This lid closes a robot's chest, 198 x 120 mm in plan, carries a head and neck of about 0.1 kg, and must let out the warm air of the motors and circuit boards inside. With the origin at its centre (x left, y aft), the chest's cross bars are threaded M3 at (±80, ±56), (±36, 56) and (±14, ±56), the neck's 28 mm foot stands at (0, 2) with four screws on a 20 mm circle, 45 degrees off the axes, and the arms' cables leave through grommets for 12 mm holes, 15 mm across their rims, at (±75, 12); one is needed a year.

Air and a light head call for an open plate rather than a strong one. I cut it by laser from 2 mm 6061, with no second operation.

Fourteen columns of 9 mm slots stand at a pitch of 12 mm, which leaves 3 mm bars between them. A 6 mm rib crosses the middle and halves each bar's span. The slots open about 10,100 mm2, some 42 % of the plate.

Between the innermost slots a solid strip 29 mm wide carries the neck's 28 mm foot. Beside each grommet two rear slots start further back, so that the rim lies on whole metal. The slots end 12 mm short of the front and rear edges, which leaves solid borders for the screws into the bars.

The model, in CadQuery:

```python
"""Chest top."""

import math
import cadquery as cq

THIN = 2
SHEET = 1
CHEST_BAR = 6
CLEAR = {2: 2.4, 2.5: 2.9, 3: 3.4, 4: 4.5}
HORN_PCD = 20
CHEST_W = 198
CHEST_D = 120
CHEST_BACK = CHEST_D / 2 - SHEET
CHEST_BAR_Y = CHEST_BACK - CHEST_BAR / 2
DECK_SCREW, NECK_SCREW, RAIL_SCREW = 80, 14, 36  # the last is for two more screws into the rear bar
DECK_SCREWS = [(i * x, j * CHEST_BAR_Y) for i in (1, -1) for x, j in ((DECK_SCREW, 1), (DECK_SCREW, -1), (RAIL_SCREW, 1))]
TOP_SCREWS = DECK_SCREWS + [(i * NECK_SCREW, j * CHEST_BAR_Y) for i in (1, -1) for j in (1, -1)]
VENT_W, VENT_PITCH, VENT_RIB, VENT_END, VENT_FIRST = 9, 12, 6, 48, 19  # in the top
GROMMET_HOLE = 12
GROMMET_D = 15
ARM_GROMMET = (75, 12)
TOP_GROMMETS = [(k * ARM_GROMMET[0], ARM_GROMMET[1]) for k in (1, -1)]
HEAD_D = 28
HEAD_FRONT = -12
NECK_Y = HEAD_FRONT + HEAD_D / 2


def polar(r, angle, centre=(0, 0)):
    return centre[0] + r * math.cos(math.radians(angle)), centre[1] + r * math.sin(math.radians(angle))


def horn_holes(count=8, start=45):
    return [polar(HORN_PCD / 2, start + k * 360 / count) for k in range(count)]


def moved(points, by):
    return [(x + by[0], y + by[1]) for x, y in points]


vents = cq.Workplane("XY")
for x in (k * (VENT_FIRST + n * VENT_PITCH) for k in (1, -1) for n in range(7)):
    clear_of_grommet = abs(abs(x) - ARM_GROMMET[0]) > GROMMET_D / 2 + VENT_W / 2
    for y0, y1 in ((-VENT_END, -VENT_RIB / 2), (VENT_RIB / 2 if clear_of_grommet else ARM_GROMMET[1] + GROMMET_HOLE, VENT_END)):
        vents = vents.moveTo(x, (y0 + y1) / 2).slot2D(y1 - y0, VENT_W, 90)

top = (
    cq.Workplane("XY")
    .box(CHEST_W, CHEST_D, THIN, centered=(True, True, False))
    .edges("|Z")
    .fillet(1)
    .cut(vents.extrude(THIN))
    .faces(">Z")
    .workplane(origin=(0, 0, 0))
    .pushPoints(TOP_SCREWS + moved(horn_holes(4), (0, NECK_Y)))
    .hole(CLEAR[3])
    .pushPoints(TOP_GROMMETS)
    .hole(GROMMET_HOLE)
)

result = top
```
